- Fixed body of a robot's geared joint motor. Depths run rearwards from the leg plate's face; angles start at the leads.
- Leg plate: nine M3 on a 75 mm circle, first at 20°; 42 mm centring hole, 1 mm chamfer.
- Output bearings, 37 outside: depth −2 to 2, and 14.3 to 18.3. The rear one must draw out. The output hub, 30 mm across, turns in the front one and reaches back into the gear.
- Ring gear: 36.88 outside, depth 4.3 to 14; four lugs 8 wide at 45°, 135°, 225°, 315°, to radius 18.25, depth 2.4. A 0.3 mm shim fills the gap to the rear bearing and passes its thrust to the gear.
- Stator: bore 41, flat 20.1 from the axis at 180°, depth 5.4 to 16.25; coil heads to 3.1.
- Drum: 67.92 spigot to depth 4.3; six lugs 5.3 wide, depth 7 to 8.6. M2 at radius 36.55: 28°, 90°, 150°, 210°, 270°, 332°.
- Lead cover: M2 at ±15°, same radius, depth 8.6.
- Leads, their joints and guide: 12.2 wide, 26 to 37.6 from the axis, forward to depth 1.5.
- Loads: 15 N m torque; 7.5 N m tilt, 400 N across or 225 N axial; 35 W of heat.
- 1,500 a year.

The housing joins bearings, gear and stator to the leg plate and carries the heat there. I take 6061-T6, turned from both sides and then milled: it conducts well and needs no casting tool.

The tube has to fit between the 37 mm bearings and the 41 mm stator. That leaves 1.95 mm of wall at the rear seat, and 1.55 mm at the flat that clocks the stator. The web is 2.5 mm thick with R1 blends, which leaves 0.6 mm to the coil heads.

A shoulder between front bearing and ring gear takes axial load both ways; notches in it receive the gear's lugs. The front seat is 37.02 mm for a bonded bearing, the rear one 37.00 mm for a dry push fit.

A 12.4 mm square pocket holds leads and guide and leaves 1.5 mm of front wall, with a 5 × 6 mm port through it. The rim has eight scallops between the M3 threads.

CAD program (FreeCAD, mm):

```python
"""Housing. z = 0 on the leg plate's face and +z points forward, so depths are negative z; +x points to the leads."""

import FreeCAD as App
import Part
from FreeCAD import Vector
from math import cos, hypot, radians, sin, sqrt

FLANGE_R, FLANGE_Z, STEP_R, STEP_Z = 40, -7, 39.3, -8.6
EDGE = 0.3
BOSS_R, BOSS_Z, BOSS_BLEND = 21, 2, 1
WALL_Z = -1.5  # round the port
WEB_Z, WEB_BLEND = -2.5, 1  # the web that carries the tube
SCALLOP_ANGLES = (45, 75, 120, 165, 195, 240, 285, 315)
SCALLOP_R, SCALLOP_SPAN, SCALLOP_CORNER, LOBE_CORNER = 36, 19, 2.75, 1
MOUNT_R, MOUNT_COUNT, MOUNT_FIRST, MOUNT_THREAD, MOUNT_DEPTH, MOUNT_MOUTH = 37.5, 9, 20, 3, 6.5, 3.3
PORT_X, PORT_SIZE, PORT_CORNER, PORT_EDGE = 34.5, (5, 6), 2, 0.2
SEAT_R, PUSH_SEAT_R = 18.51, 18.5  # the front 6706 is bonded in H7; the rear one is pushed dry into J6, and draws out again
RING_SEAT_R, RING_SEAT_Z = 18.45, -13.3  # H7, for the bonded ring gear
TUBE_R, TUBE_FLAT, COLLAR_R = 20.45, 20.05, 21.5  # the stator's seat, its flat and its stop
SHOULDER_R, SHOULDER_Z, LAND_R, LAND_RELIEF = 15.4, -4.3, 17.6, 0.3
WAY_X, WAY_HALF, WAY_CORNER = 37.7, 6.2, 2.6  # the leads' way behind the port
DRUM_R = 34
MOUTH_R = 34.3
DRUM_SCREW_R, DRUM_SCREW_ANGLES = 36.55, (28, 90, 150, 210, 270, 332)  # uneven: the drum seats one way only
LUG_W = 5.3
LUG_PLAY = 0.08
M2_DEPTH = 4.2
MILL_CORNER = 1.6
HOOD_SCREW_ANGLES = (15, -15)
MAIN_BEARING = (30, 37, 4)
MAIN_FRONT_Z = BOSS_Z - MAIN_BEARING[2]
POST_Z = -14.3
TUBE_Z = POST_Z - MAIN_BEARING[2]
KEY_R = 18.25
KEY_W = 8
KEY_ANGLES = (45, 135, 225, 315)
KEY_PLAY = 0.05
STACK_Z = -5.4
PITCH = {2: 0.4, 2.5: 0.45, 3: 0.5, 4: 0.7}  # ISO coarse threads
UP, DOWN = Vector(0, 0, 1), Vector(0, 0, -1)
HOUSING_FRONT = [(SEAT_R, BOSS_Z, EDGE), (BOSS_R, BOSS_Z, EDGE), (BOSS_R, 0, -BOSS_BLEND), (FLANGE_R, 0, EDGE)]
HOUSING_STEP = [(STEP_R, STEP_Z, 0.2), (STEP_R, FLANGE_Z), (FLANGE_R, FLANGE_Z, EDGE)]
HOUSING_BORE = [(PUSH_SEAT_R, TUBE_Z, EDGE), (PUSH_SEAT_R, RING_SEAT_Z - 0.4), (RING_SEAT_R, RING_SEAT_Z), (RING_SEAT_R, SHOULDER_Z), (SHOULDER_R, SHOULDER_Z)]
HOUSING_LAND = [(SHOULDER_R, MAIN_FRONT_Z - LAND_RELIEF), (LAND_R, MAIN_FRONT_Z - LAND_RELIEF), (LAND_R, MAIN_FRONT_Z), (SEAT_R, MAIN_FRONT_Z)]
HOUSING_REAR = [(MOUTH_R, STEP_Z), (MOUTH_R, FLANGE_Z), (DRUM_R, FLANGE_Z), (DRUM_R, WEB_Z, -WEB_BLEND), (COLLAR_R, WEB_Z, -WEB_BLEND), (COLLAR_R, STACK_Z),
                (TUBE_R, STACK_Z), (TUBE_R, TUBE_Z, EDGE)]


def polar(r, angle, z=0):
    return Vector(r * cos(radians(angle)), r * sin(radians(angle)), z)


def circle_of(r, angles, z=0):
    return [polar(r, a, z) for a in angles]


def line(start, end):
    return Part.LineSegment(start, end).toShape()


def arc(r, start, end):
    """An arc round the z axis, between two angles."""
    return Part.Arc(polar(r, start), polar(r, (start + end) / 2), polar(r, end)).toShape()


def radial_block(r, angle, width, z, height):
    """A block on a circle, with its length of 12 pointing outward."""
    block = Part.makeBox(12, width, height, Vector(r - 6, -width / 2, z))
    return block.rotated(Vector(0, 0, 0), UP, angle)


def half_section(corners):
    """The face that a turned piece is revolved from. A third number chamfers a square corner, or rounds it if negative."""
    points = [Vector(c[0], 0, c[1]) for c in corners]
    cuts = []
    for i, p in enumerate(points):
        size = corners[i][2] if len(corners[i]) == 3 else 0
        before = (points[i - 1] - p).normalize()
        after = (points[(i + 1) % len(points)] - p).normalize()
        cuts.append((p, p + before * abs(size), p + after * abs(size), size))
    edges = []
    last = cuts[-1][2]
    for p, start, end, size in cuts:
        edges.append(line(last, start))
        if size > 0:
            edges.append(line(start, end))
        elif size < 0:
            middle = p + (start - p + end - p) * (1 - sqrt(0.5))
            edges.append(Part.Arc(start, middle, end).toShape())
        last = end
    return Part.Face(Part.Wire(edges))


def at_radius(edges, r):
    """The upright edges at that distance from the z axis."""
    return [e for e in edges if isinstance(e.Curve, Part.Line) and all(abs(hypot(v.X, v.Y) - r) < 1e-3 for v in e.Vertexes)]


def flange_rim():
    """The rim with its eight scallops."""
    half = SCALLOP_SPAN / 2
    edges = []
    for a, following in zip(SCALLOP_ANGLES, (*SCALLOP_ANGLES[1:], SCALLOP_ANGLES[0] + 360)):
        edges += [
            line(polar(FLANGE_R, a - half), polar(SCALLOP_R, a - half)),
            arc(SCALLOP_R, a - half, a + half),
            line(polar(SCALLOP_R, a + half), polar(FLANGE_R, a + half)),
            arc(FLANGE_R, a + half, following - half),
        ]
    rim = Part.Face(Part.Wire(edges)).extrude(Vector(0, 0, TUBE_Z))
    rim = rim.makeFillet(SCALLOP_CORNER, at_radius(rim.Edges, SCALLOP_R))
    rim = rim.makeFillet(LOBE_CORNER, at_radius(rim.Edges, FLANGE_R))
    return rim.makeChamfer(EDGE, [e for e in rim.Edges if all(abs(v.Z) < 1e-4 for v in e.Vertexes)])


def rounded_block(x, size, corner, z, height):
    """A block centred on (x, 0), with its upright edges rounded."""
    block = Part.makeBox(size[0], size[1], height, Vector(x - size[0] / 2, -size[1] / 2, z))
    return block.makeFillet(corner, [e for e in block.Edges if e.BoundBox.ZLength > height / 2])


def lead_way():
    """The pocket behind the wire port."""
    return rounded_block(WAY_X - WAY_HALF, (2 * WAY_HALF, 2 * WAY_HALF), WAY_CORNER, STEP_Z, WALL_Z - STEP_Z)


def port():
    return rounded_block(PORT_X, PORT_SIZE, PORT_CORNER, WALL_Z, -WALL_Z)


def key_pockets():
    """The room for the ring gear's four lugs."""
    height = MAIN_FRONT_Z - SHOULDER_Z
    core = Part.makeCylinder(KEY_R + KEY_PLAY, height, Vector(0, 0, SHOULDER_Z))
    keys = []
    for a in KEY_ANGLES:
        key = radial_block(KEY_R, a, KEY_W + 2 * KEY_PLAY, SHOULDER_Z, height).common(core)
        keys.append(key.makeFillet(MILL_CORNER + KEY_PLAY, at_radius(key.Edges, KEY_R + KEY_PLAY)))
    return keys


def lug_pockets():
    """The room for the drum's six lugs."""
    height = FLANGE_Z - STEP_Z
    base = Vector(0, 0, STEP_Z)
    lugs = [radial_block(FLANGE_R - 3, a, LUG_W + 2 * LUG_PLAY, STEP_Z, height) for a in DRUM_SCREW_ANGLES]
    room = Part.makeCylinder(MOUTH_R, height, base).multiFuse(lugs).removeSplitter()
    corners = [e for e in at_radius(room.Edges, MOUTH_R) if abs(e.CenterOfMass.y) > 1]
    room = room.makeFillet(MILL_CORNER + 2 * LUG_PLAY, corners)
    return room.cut(Part.makeCylinder(SCALLOP_R - 4, height, base))


def drilled_depth(d, depth):
    """How deep a blind thread of that depth is drilled."""
    return depth + 1.5 * PITCH[d] + 0.1


def tapped_hole(d, depth, place):
    """A blind thread and its core hole, along +z."""
    thread = Part.makeCylinder(d / 2, depth, place, UP)
    return thread.fuse(Part.makeCylinder((d - PITCH[d]) / 2, drilled_depth(d, depth), place, UP))


def mount_hole(place):
    """A countersunk thread, with its core hole right through."""
    thread = Part.makeCylinder(MOUNT_THREAD / 2, MOUNT_DEPTH, place, DOWN)
    mouth = Part.makeCone(MOUNT_MOUTH / 2, 0, MOUNT_MOUTH / 2, place, DOWN)
    core = Part.makeCylinder((MOUNT_THREAD - PITCH[MOUNT_THREAD]) / 2, -TUBE_Z, place, DOWN)
    return thread.multiFuse([mouth, core])


section = half_section([*HOUSING_FRONT, *HOUSING_STEP[::-1], *HOUSING_REAR, *HOUSING_BORE, *HOUSING_LAND])
housing = section.revolve(Vector(0, 0, 0), UP, 360)
rim = flange_rim().fuse(Part.makeCylinder(BOSS_R + 2 * BOSS_BLEND, BOSS_Z))
housing = housing.common(rim).removeSplitter()

housing = housing.cut(Part.makeBox(1, 2 * SHOULDER_R, STACK_Z - TUBE_Z, Vector(-TUBE_FLAT - 1, -SHOULDER_R, TUBE_Z)))
housing = housing.cut(lead_way())
housing = housing.cut(lug_pockets())
housing = housing.cut(port()).removeSplitter()
port_edges = [
    e for e in housing.Edges
    if all(abs(v.Z) < 1e-4 and abs(v.X - PORT_X) < PORT_SIZE[0] / 2 + 0.01 and abs(v.Y) < PORT_SIZE[1] / 2 + 0.01 for v in e.Vertexes)
]
housing = housing.makeChamfer(PORT_EDGE, port_edges)

# M3, to the fixed link
for place in circle_of(MOUNT_R, [MOUNT_FIRST + i * 360 / MOUNT_COUNT for i in range(MOUNT_COUNT)]):
    housing = housing.cut(mount_hole(place))
for place in circle_of(DRUM_SCREW_R, DRUM_SCREW_ANGLES, FLANGE_Z) + circle_of(DRUM_SCREW_R, HOOD_SCREW_ANGLES, STEP_Z):
    housing = housing.cut(tapped_hole(2, M2_DEPTH, place))
for key in key_pockets():
    housing = housing.cut(key)

result = housing.removeSplitter()
Part.show(result)
```
